Under the hatchway of a small boat, a tray holds the battery, its socket and the fuse. The datum is the hatchway's centre, at the lower ends of four deck posts.

- Posts: 6 mm diameter, 40 mm to either side, 28 mm fore and aft, for 2.9 mm tapping screws.
- Hatchway: 64 x 84 mm, the longer side fore and aft.
- Battery: 200 g, 38 x 38 x 70 mm, upright, centred 21 mm forward, its base 53.5 mm below the datum. A 20 x 1 mm strap runs under it and up its port and starboard sides.
- Socket and fuse holder: upright and side by side, aft of the battery. Bodies 15.6 x 8.2 mm reach 13.5 mm below their panel; flange screws, 2.2 mm tapping, are 25 mm apart. Leave 16 mm for fingers fore and aft of the plug.
- Socket for the motors' leads: 12 x 12 mm and 24 mm long, glued under the tray on the centreline, from 1 to 25 mm forward, its top 60.5 mm below the datum. Its plug enters from aft.
- Snatch load from the battery: 6 N.
- Water entering the hatch must not collect.
- 20,000 a year.

I make the tray as a shallow bin with a deep pocket, in one ABS moulding with 1.6 mm walls. The bin is 70 x 96 mm, larger than the hatchway, so it catches whatever falls in. Four ears carry it on the posts.

The pocket is 40.8 x 38.8 mm inside at its floor. That leaves 0.4 mm a side round the battery and its strap, and the walls open upward by 1° for the mould. Two ribs hold the battery 5.4 mm off the floor; they stand 14 mm fore and aft of its centre, clear of the strap.

Socket and fuse sit in a raised pedestal 20 mm aft of the datum, with 18 mm for fingers on each side of the plug. The pedestal stands above the bin's floor, so water runs away from the contacts. Ten 5 mm holes drain the tray, four in the pocket and six in the bin. The pocket's end in 3 mm spouts, so that drips fall clear. The motors' socket is glued to the flat between them, with 4 mm to spare on each side.

The part in build123d (millimetres):

```python
"""Battery tray. x is to starboard and y forward; z is up from the underside of the pocket's floor, 60.5 below the brief's datum."""

from functools import cache
from math import radians, tan
from build123d import *

THIN = 2.0  # rim and ears
SMALL_PILOT = 1.7
SMALL_BOSS_D = 4.6
BATTERY_Y = 21
TRAY_W, TRAY_L, TRAY_H, TRAY_T, TRAY_BED, SHELF_H = 70, 96, 60.5, 1.6, 7, 50.4
TRAY_HOLES = [(way * 40, y) for way in (1, -1) for y in (-28, 28)]
POCKET_W, POCKET_L, RIB_Y = 44, 42, 14
PEDESTAL_X = 16.5
PEDESTAL_Y = -20
PEDESTAL_H = 55
PEDESTAL_L = 14
PANEL_HOLES = 25
PANEL_SCREWS = [(side * PEDESTAL_X + way * PANEL_HOLES / 2, PEDESTAL_Y) for side in (-1, 1) for way in (1, -1)]
WEEP_D, SPOUT_L = 5, 3  # drains; what comes in at the hatch runs to the bilge
POCKET_WEEPS = [(way * 14, BATTERY_Y + y) for way in (1, -1) for y in (-12, 12)]
SHELF_WEEPS = [(way * 28, y) for way in (1, -1) for y in (-41, -8, 41)]


def slope(angle):
    return tan(radians(angle))


def both(x, y):
    return [(x, y), (-x, y)]


def posts(spots, root, tip, d, mode=Mode.ADD, draft=0.75):
    """Drafted round posts, d across at the tip."""
    wide = d / 2 + abs(tip - root) * slope(draft)
    with Locations(*[(x, y, (root + tip) / 2) for x, y in spots]):
        Cone(*((wide, d / 2) if tip > root else (d / 2, wide)), abs(tip - root), mode=mode)


def rods(spots, z0, z1, d, mode=Mode.ADD):
    with Locations(*[(x, y, (z0 + z1) / 2) for x, y in spots]):
        Cylinder(d / 2, abs(z1 - z0), mode=mode)


def holes(spots, z0, z1, d):
    rods(spots, z0, z1, d, Mode.SUBTRACT)


def pad(spots, width, length, root, tip, draft=0, corner=0, mode=Mode.ADD):
    """Rectangular blocks that narrow from root to tip."""
    with BuildSketch(Plane.XY.offset(root)) as face:
        with Locations(*spots):
            RectangleRounded(width, length, corner) if corner else Rectangle(width, length)
    faces = [f if tip > root else -f for f in face.sketch.faces()]
    extrude(faces, amount=abs(tip - root), taper=draft, mode=mode)


def bottom_edges(piece):
    return piece.faces().sort_by(Axis.Z)[0].outer_wire().edges()


INLET_W = 15.6
INLET_H = 8.2


@cache
def tray_body(inset=0):
    """A shallow bin with a pedestal across it, and a deep pocket for the pack."""
    with BuildPart() as body:
        pad([(0, 0)], TRAY_W - 2 * inset, TRAY_L - 2 * inset, TRAY_H, SHELF_H + inset, 1, 4 - inset)
        fillet(bottom_edges(body), 2.2 - inset)
        pad([(0, PEDESTAL_Y)], 2 * TRAY_W, PEDESTAL_L - 2 * (TRAY_T - inset), SHELF_H, PEDESTAL_H - TRAY_T + inset, 1, mode=Mode.SUBTRACT)
        pad([(0, BATTERY_Y)], POCKET_W - 2 * inset, POCKET_L - 2 * inset, inset, SHELF_H + TRAY_T, -1, 6 - inset)
        fillet(bottom_edges(body), 2.2 - inset)
    return body.part


def tray_rim():
    with BuildSketch(Plane.XY.offset(TRAY_H)) as rim:
        RectangleRounded(TRAY_W + 1, TRAY_L + 1, 4.5)
        for x, y in TRAY_HOLES:
            SlotCenterPoint((x / 2, y), (x, y), 9)
    return rim.sketch


@cache
def make_battery_tray():
    with BuildPart() as tray:
        add(tray_body())
        extrude(tray_rim(), amount=-THIN)
        add(tray_body(TRAY_T), mode=Mode.SUBTRACT)
        # Two ribs hold the pack and its strap clear of the floor, whose drains end in drip spouts
        pad([(0, BATTERY_Y + way * RIB_Y) for way in (1, -1)], 18, 1.3, TRAY_T, TRAY_BED, 0.75)
        posts(POCKET_WEEPS, 0, -SPOUT_L, WEEP_D + 2.4)
        posts(POCKET_WEEPS, TRAY_T, -SPOUT_L, WEEP_D, Mode.SUBTRACT)
        holes(SHELF_WEEPS, SHELF_H, SHELF_H + TRAY_T, WEEP_D)
        # Windows and screw bosses for the socket and the fuse holder
        pad(both(PEDESTAL_X, PEDESTAL_Y), INLET_W + 0.4, INLET_H + 0.4, PEDESTAL_H - TRAY_T, PEDESTAL_H, mode=Mode.SUBTRACT)
        posts(PANEL_SCREWS, PEDESTAL_H - 1, PEDESTAL_H - 5, SMALL_BOSS_D)
        holes(PANEL_SCREWS, PEDESTAL_H - 5, PEDESTAL_H, SMALL_PILOT)
        holes(TRAY_HOLES, TRAY_H - THIN, TRAY_H, 3.2)
    return tray.part


result = make_battery_tray()
```
